A battery box of 25 kg rides on two casters under its front corners. This part makes the right-hand recess for one. Datum: floor at the skate's centre, x to the right, y rearward, z up, in mm.

- The caster's plate bolts on from below at z 52, with four M4 on 36 x 28, centred at x 284, y −452. Its wheel trails the swivel by 16 and sweeps a radius of 35 below.
- The box's floor, z 18 to 20, ends at x 240. Toward the front it turns up at 45° from y −459.
- Behind the caster an upright sheet, y −409 to −407, ends at z 52.
- The end wall, x 293 to 295, and the front wall, with its outer face at y −480, stand on this part.
- The box's side is at x 311.
- Load 60 N standing, 500 N over bumps.
- Wet, gritty floors. 200 a year.

Only two sides of the recess are missing, a roof and an inner side, so one bent angle supplies both. It is 2 mm stainless 304, laser-cut with a single bend, and it welds to the box round its edges.

The roof lies at z 52 to 54 and runs from x 240 to the box's side at 311. It is 73 long, from the front wall's outer face to the back of the upright sheet, on whose top it rests. The leg goes down at x 240 to 242 to meet the floor's edge, and clears the caster's sweep by about 7. Its lower front corner is cut off at 45° by 21, to follow the floor where that turns up.

The caster's swivel stands 10 from the end wall and 43 from the leg. In a turn its wheel can trail 16 toward the leg. A bump of 500 N then acts 26 from the wall and 27 from the leg, and bends the roof with 500 × 27 × 26 / 53 = 6,620 N mm. Over its 73 mm that is 136 MPa, and 304 yields at about 210. Four holes of 4.5 take the screws.

The model, in CadQuery:

```python
"""Right caster shelf."""

import cadquery as cq

CLEAR = {3: 3.4, 4: 4.5, 5: 5.5, 6: 6.6, 8: 9, 10: 11}
SHEET, BEND_R = 2, 2
BOX_X = 311
RISER_Y = -409
BOX_FRONT = -480
FLOOR_Z = 18
CHIN = 21
SHELF_Z = 52
SHELF_X = 240
CASTER_X = 284
CASTER_Y = -452
CASTER_HOLES = (36, 28)


def make_right_caster_shelf():
    top = SHELF_Z + SHEET
    bend_x, bend_z = SHELF_X + SHEET + BEND_R, SHELF_Z - BEND_R
    shelf = (
        cq.Workplane("XZ", origin=(0, BOX_FRONT, 0))
        .moveTo(SHELF_X, FLOOR_Z)
        .lineTo(SHELF_X, bend_z)
        .tangentArcPoint((bend_x, top), relative=False)
        .lineTo(BOX_X, top)
        .lineTo(BOX_X, SHELF_Z)
        .lineTo(bend_x, SHELF_Z)
        .tangentArcPoint((SHELF_X + SHEET, bend_z), relative=False)
        .lineTo(SHELF_X + SHEET, FLOOR_Z)
        .close()
        .extrude(-(RISER_Y + SHEET - BOX_FRONT))
    )
    chin = (
        cq.Workplane("YZ", origin=(SHELF_X, 0, 0))
        .polyline([(BOX_FRONT, FLOOR_Z), (BOX_FRONT + CHIN, FLOOR_Z), (BOX_FRONT, FLOOR_Z + CHIN)])
        .close()
        .extrude(SHEET)
    )
    holes = (
        cq.Workplane("XY", origin=(CASTER_X, CASTER_Y, SHELF_Z))
        .rarray(*CASTER_HOLES, 2, 2)
        .circle(CLEAR[4] / 2)
        .extrude(SHEET)
    )
    return shelf.cut(chin).cut(holes)


result = make_right_caster_shelf()
```
